A servo motor hangs on its machine by this part, which also holds the front bearing and closes the housing. From the mounting face, the machine asks for a 70 h7 spigot 2.5 mm ahead and four M5 screws on a 90 mm circle at 45°; behind the face, a bearing 42 mm across lies from 3.5 to 15.5 mm with a 1.5 mm spring space ahead of it, the housing (80 mm square, bore 77 mm) starts at 10 mm, and the insulated windings start at 18 mm (16 beyond 33 mm radius). Four M4 screws with heads 7 mm wide and 3.1 high enter the housing from the front on an 85 mm circle, first at 59°, and must not touch the machine; the bearing carries 416 N, a 20 mm shaft passes through without a seal, the housing joint must resist spray, and 6,000 are made a year.

At 6,000 a year a die should pay, so the flange is die-cast in A380, then turned on both sides and drilled.

The plate is 10 mm thick. Solid metal between spigot and bearing hub would cast badly, so four curved pockets in front and a ring-shaped one behind leave a 3 mm web. Cores from behind also lighten the rim, the ribs and the corners.

The bearing seat and the 77 mm register are both turned from behind, which keeps the bearing true to the housing. The seat's floor is cast 2.5 mm behind the mounting face and turned to 2 mm, which gives the spring its 1.5 mm. Cast at 1.5 mm, it would lie 0.5 mm deeper than the tool goes: the spring space would be 2 mm, and only a ledge 1 mm wide at the rim would stand at the right depth, which a 41 mm wave spring laps by 0.5 mm. The register has a groove for a 1.5 mm O-ring, 1.2 mm deep, which squeezes the cord by a fifth.

Each M4 head sits in a recess 4 mm deep, 0.9 mm below the mounting face. The recess opens to the flange's edge. The shaft hole is 20.6 mm, a gap of 0.3 mm a side.

CAD program (CadQuery, mm):

```python
"""Front flange."""

import cadquery as cq
from math import cos, radians, sin, sqrt, tan

FRAME = 80
LEAD = 0.5  # lead-in chamfer of bores, spigots and seats
STOCK = 0.5  # on the machined faces of die castings
DRAFT, CORE_DRAFT = 1.5, 4
CLEAR = {2.5: 2.9, 3: 3.4, 4: 4.5, 5: 5.5}  # ISO 273 medium holes
FLANGE_T, FLANGE_CORNER = 10, 4
SPIGOT_D, SPIGOT_H = 70, 2.5
MOUNT_CIRCLE = 90
POCKET_OUT_R, POCKET_RIB, POCKET_CORNER = 30.5, 10, 2.5
POCKET_IN_R, POCKET_FLOOR_Y = 23, 4
CASE_SCREW_CIRCLE, CASE_SCREW_ANGLE = 85, 59
RECESS_W, RECESS_DEPTH, RECESS_MOUTH = 8.4, 4, 1.5
FLANGE_SCREW = 4
HUB_D, HUB_END_Y, WEB_END_Y = 49, 17, 7
SHAFT_GAP_D = 20.6
MOAT_IN_R, MOAT_OUT_R, MOAT_Y, RIB_CORE = 32.7, 35, 2.5, (9, 4)  # rim, ribs and corners are cored from behind
CORNER_CORE, CORNER_CORE_R, CORNER_CORE_ANGLE = (8, 3.2), 41.5, 31
LAND_D = 77
REGISTER_L, REGISTER_WALL, REGISTER_PLAY = 5, 4, 0.06
GLAND_W = 2
GLAND_DEPTH = 1.2
GLAND_FROM = 1.3
FRONT_BEARING, FRONT_BEARING_Y = (20, 42, 12, 27, 6.35), 3.5  # 6004, floating in an H7 seat
WAVE_ROOM = 1.5
SEAT_FLOOR_Y = FRONT_BEARING_Y - WAVE_ROOM


def lean(height, angle=DRAFT):
    return height * tan(radians(angle))


def polar(r, angle):
    return r * cos(radians(angle)), r * sin(radians(angle))


def level(z):
    return cq.Workplane("XY", origin=(0, 0, z))


def half_section(*points):
    """The outline (radius, z) of a body of revolution."""
    return cq.Workplane("XZ").polyline(points).close()


def ring_pocket(inner, outer, floor, mouth, corner=1.5):
    """The section of a cored annular pocket, with draft and a rounded floor."""
    wider = lean(abs(mouth - floor), CORE_DRAFT)
    outline = (
        cq.Sketch()
        .polygon([(inner - wider, mouth), (inner, floor), (outer, floor), (outer + wider, mouth), (inner - wider, mouth)])
        .vertices("<Y")
        .fillet(corner)
    )
    return cq.Workplane("XZ").placeSketch(outline)


def register():
    """The turned outline of a spigot with its O-ring groove, from its root to its tip."""
    r, root = (LAND_D - REGISTER_PLAY) / 2, LAND_D / 2 - GLAND_DEPTH
    return [(r, 0), (r, GLAND_FROM), (root, GLAND_FROM), (root, GLAND_FROM + GLAND_W), (r, GLAND_FROM + GLAND_W), (r, REGISTER_L - LEAD), (r - LEAD, REGISTER_L)]


def pocket_outline(inset=0):
    return (
        cq.Sketch()
        .circle(POCKET_OUT_R - inset)
        .circle(POCKET_IN_R + inset, mode="s")
        .push([(0, (POCKET_RIB + 2 * inset + FRAME) / sqrt(2))])
        .rect(FRAME, FRAME, 45, mode="i")
        .reset()
        .vertices()
        .fillet(POCKET_CORNER - inset)
    )


def spigot_pocket():
    """One of the four curved pockets between the spigot's rim and the bearing hub."""
    depth = POCKET_FLOOR_Y + SPIGOT_H
    floor = pocket_outline(lean(depth, CORE_DRAFT)).moved(cq.Location((0, 0, depth)))
    return (
        level(-SPIGOT_H)
        .placeSketch(pocket_outline(), floor)
        .loft(ruled=True)
        .faces(">Z")
        .edges()
        .fillet(1)
    )


def screw_recess():
    x, y = polar(CASE_SCREW_CIRCLE / 2, CASE_SCREW_ANGLE)
    r, edge = RECESS_W / 2, FRAME / 2
    return (
        level(-STOCK)
        .moveTo(x - r, y)
        .threePointArc((x, y - r), (x + r, y))
        .lineTo(x + r, edge - RECESS_MOUTH)
        .tangentArcPoint((RECESS_MOUTH, RECESS_MOUTH))
        .lineTo(x + RECESS_W, edge)
        .lineTo(x + RECESS_W, edge + RECESS_W)
        .lineTo(x - RECESS_W, edge + RECESS_W)
        .lineTo(x - RECESS_W, edge)
        .lineTo(x - r - RECESS_MOUTH, edge)
        .tangentArcPoint((RECESS_MOUTH, -RECESS_MOUTH))
        .close()
        .extrude(RECESS_DEPTH + STOCK, taper=CORE_DRAFT)
    )


def flange_casting():
    back, tip = FLANGE_T + STOCK, FLANGE_T + REGISTER_L
    plate = cq.Sketch().rect(FRAME, FRAME).vertices().fillet(FLANGE_CORNER)
    casting = level(back).placeSketch(plate).extrude(-back - STOCK, taper=1)
    casting = casting.union(level(-STOCK).circle(SPIGOT_D / 2 + STOCK).extrude(STOCK - SPIGOT_H))
    casting = casting.union(level(back).circle(LAND_D / 2 + 2 * STOCK).extrude(tip - back, taper=2 * DRAFT))
    casting = casting.cut(
        ring_pocket(HUB_D / 2, LAND_D / 2 - REGISTER_WALL, WEB_END_Y, tip).revolve(360, (0, 0, 0), (0, 1, 0))
    )
    casting = casting.union(
        level(tip).circle(HUB_D / 2 - lean(tip - WEB_END_Y, CORE_DRAFT)).extrude(HUB_END_Y - tip, taper=CORE_DRAFT)
    )
    pocket, recess = spigot_pocket(), screw_recess()
    for angle in (0, 90, 180, 270):
        casting = casting.cut(pocket.rotate((0, 0, 0), (0, 0, 1), angle))
    casting = casting.cut(
        ring_pocket(MOAT_IN_R, MOAT_OUT_R, MOAT_Y, tip, 0.8).revolve(360, (0, 0, 0), (0, 1, 0))
    )
    casting = casting.cut(
        level(WEB_END_Y + 1)
        .polarArray(POCKET_OUT_R - LEAD, 45, 360, 4)
        .slot2D(*RIB_CORE)
        .extrude(MOAT_Y - WEB_END_Y - 1, taper=CORE_DRAFT)
    )
    casting = casting.cut(
        level(back)
        .polarArray(CORNER_CORE_R, CORNER_CORE_ANGLE, 360, 4)
        .slot2D(*CORNER_CORE, 90)
        .extrude(MOAT_Y - back, taper=CORE_DRAFT)
    )
    for angle in (0, 90, 180, 270):
        casting = casting.cut(recess.rotate((0, 0, 0), (0, 0, 1), angle))
    return casting


seat, gap, spigot = FRONT_BEARING[1] / 2, SHAFT_GAP_D / 2, SPIGOT_D / 2
turned = half_section(
    (gap, LEAD - SPIGOT_H), (gap + LEAD, -SPIGOT_H), (spigot - 2 * LEAD, -SPIGOT_H), (spigot, LEAD - SPIGOT_H), (spigot, 0), (FRAME, 0), (FRAME, FLANGE_T),
    *[(r, FLANGE_T + z) for r, z in register()], (LAND_D / 2 - REGISTER_WALL, HUB_END_Y),
    (seat + LEAD, HUB_END_Y), (seat, HUB_END_Y - LEAD), (seat, SEAT_FLOOR_Y), (gap, SEAT_FLOOR_Y),
).revolve(360, (0, 0, 0), (0, 1, 0))

mount_holes = level(0).polarArray(MOUNT_CIRCLE / 2, 45, 360, 4).circle(CLEAR[5] / 2).extrude(FLANGE_T)
case_holes = (
    level(0)
    .polarArray(CASE_SCREW_CIRCLE / 2, CASE_SCREW_ANGLE, 360, 4)
    .circle(CLEAR[FLANGE_SCREW] / 2)
    .extrude(FLANGE_T)
)

result = flange_casting().intersect(turned).cut(mount_holes).cut(case_holes)
```
